A boat's port propeller motor must be held in line with its shaft, low in a narrow hull. The datum is the motor's front face, which looks aft, on the motor's axis.

Requirements:
- Motor: 36 mm across, 57 mm long, 205 g. Its front has a 13 mm pilot, 3 mm high, and two M3 threads 25 mm apart on a level line through the axis.
- Below it lies a flat metal bed, 21.8 mm under the axis. The bed has two M4 threads, 28 mm forward of the datum and 30 and 52 mm inboard (to starboard).
- Thrust along the shaft up to 15 N, either way; torque up to 0.07 N m.
- A straight hex key from above must reach the bed's screws with the motor in place.
- Damp air, some salt.
- 5 a year.

An upright face and a level foot make an angle, so one bend in 2 mm 5052 sheet does the job. It is laser-cut with all its holes and bent at an inner radius of 2 mm. The alloy stands damp, slightly salty air without a coating.

The upright rises 20 mm above the axis. A 13.3 mm hole centres the motor's pilot, and two 3.4 mm holes take its screws.

The foot runs 44 mm forward under the motor, with 1.8 mm between them. Both legs reach 62 mm inboard but only 20 mm outboard. That puts the two 4.5 mm foot holes beside the motor, whose flank ends 18 mm from the axis, so a key goes straight down.

Thrust of 15 N at 21.8 mm gives 0.33 N m at the bend. Over the full 82 mm width the section modulus is 55 mm³, so the stress is only 6 MPa. The sheet's thickness serves stiffness rather than strength.

The part in build123d (millimetres):

```python
"""Port motor mount. x runs forward from the motor's face, y to port from its axis, z up from the bed, 21.8 under the axis."""

from build123d import *

PORT, STARBOARD = 1, -1
SIDES = {STARBOARD: "Starboard", PORT: "Port"}
CLEAR = {3: 3.4, 4: 4.5, 5: 5.5}  # clearance holes for M3, M4, M5
SKIN = 1.2
PROP_Z = 28
PROP_MOTOR_BOSS = (13, 3)
PROP_MOTOR_HOLES = 25
MOUNT_T, MOUNT_R, MOUNT_FOOT, MOUNT_HALF, MOUNT_REACH = 2, 2, 44, 20, 62
MOUNT_SCREWS = ((28, 30), (28, 52))  # ahead of the motor's face and inboard of its axis
BED_T = 5
BED_TOP = SKIN + BED_T
PLAY = 0.3
LOW = (Align.CENTER, Align.CENTER, Align.MIN)
X = Vector(1, 0, 0)


def boss(d, z0, z1, at=((0, 0),), mode=Mode.ADD):
    """Upright cylinders between two heights, in the open part."""
    with Locations(*[(x, y, min(z0, z1)) for x, y in at]):
        Cylinder(d / 2, abs(z1 - z0), align=LOW, mode=mode)


def bore(d, z0, z1, at=((0, 0),)):
    boss(d, z0, z1, at, Mode.SUBTRACT)


def cross_bore(d, start, way, length):
    with Locations(Plane(start, z_dir=way)):
        Cylinder(d / 2, length, align=LOW, mode=Mode.SUBTRACT)


def outline(points, mode=Mode.ADD):
    """A polygon in the open sketch, whichever way round its corners are listed."""
    points = [tuple(p)[:2] for p in points]
    area = sum(a[0] * b[1] - b[0] * a[1] for a, b in zip(points, points[1:] + points[:1]))
    Polygon(*(points if area > 0 else points[::-1]), align=None, mode=mode)


MOUNT_AXIS_Z, MOUNT_PILOT = PROP_Z - BED_TOP, PROP_MOTOR_BOSS[0] + PLAY


def make_starboard_motor_mount():
    """An angle whose foot reaches inboard, where a driver gets at its screws."""
    with BuildPart() as part:
        with BuildSketch(Plane.XZ) as section:
            outline([(-MOUNT_T, 0), (MOUNT_FOOT, 0), (MOUNT_FOOT, MOUNT_T), (0, MOUNT_T), (0, MOUNT_AXIS_Z + MOUNT_HALF), (-MOUNT_T, MOUNT_AXIS_Z + MOUNT_HALF)])
            fillet(section.vertices().sort_by_distance((0, MOUNT_T))[0], MOUNT_R)
            fillet(section.vertices().sort_by_distance((-MOUNT_T, 0))[0], MOUNT_R + MOUNT_T)
        extrude(amount=MOUNT_HALF)
        extrude(section.sketch, amount=-MOUNT_REACH)
        bore(CLEAR[4], 0, MOUNT_T, MOUNT_SCREWS)
        cross_bore(MOUNT_PILOT, (-MOUNT_T, 0, MOUNT_AXIS_Z), X, MOUNT_T)
        for side in SIDES:
            cross_bore(CLEAR[3], (-MOUNT_T, side * PROP_MOTOR_HOLES / 2, MOUNT_AXIS_Z), X, MOUNT_T)
    return part.part


result = mirror(make_starboard_motor_mount(), Plane.XZ)
```
